Two of these go into each walker, 400 a year, one in front of each shin cuff. The cuff's sheet-metal shell has a flat front 26 mm wide and 76 mm high. The bracket that carries it is a flat steel plate 60 mm high, with a level slot 70 mm long and 6.6 mm wide for the stud. The two faces are parallel and must stand 20 mm apart, so that strap rivets on the shell and an adjusting knob nearby stay free. An M6 stud through the centre of the shell draws shell, spacer and bracket together with a hand knob. When the leg drive pushes against the child's shin, up to 790 N passes from shell to bracket. The part moves with the leg, indoors.

This is a block in compression with one hole, so it is sawn from flat bar and drilled. The 20 mm between the faces is the bar's own thickness, which needs no machining.

It is 25 mm wide, just inside the shell's 26 mm flat, so it bears over its whole width; beyond the flat the wings curve away from it. At 70 mm high it backs nearly the whole shell and keeps the thin sheet from tipping over the stud. The bracket touches it over at most 60 mm, less the 6.6 mm slot. There 790 N gives about 0.6 MPa, so strength does not choose the material.

Mass does, because the part swings with the leg. In 6061 the block weighs about 93 g; in steel it would be about 270 g. A 6.6 mm hole clears the M6 stud. The block is powder-coated like the metal around it.

CAD program (CadQuery, mm):

```python
"""Cuff spacer. Holds the shell off the bracket, which leaves room for the straps' rivets, and for the adjusting knob."""

import cadquery as cq

CLEAR = {3: 3.4, 4: 4.5, 5: 5.5, 6: 6.6, 8: 9, 10: 10.5}  # clearance holes, ISO 273
CUFF_SPACER = (20, 25, 70)

result = (
    cq.Workplane("XY")
    .box(*CUFF_SPACER, centered=(False, True, True))
    .faces(">X")
    .workplane(centerOption="CenterOfBoundBox")
    .hole(CLEAR[6])
)
```
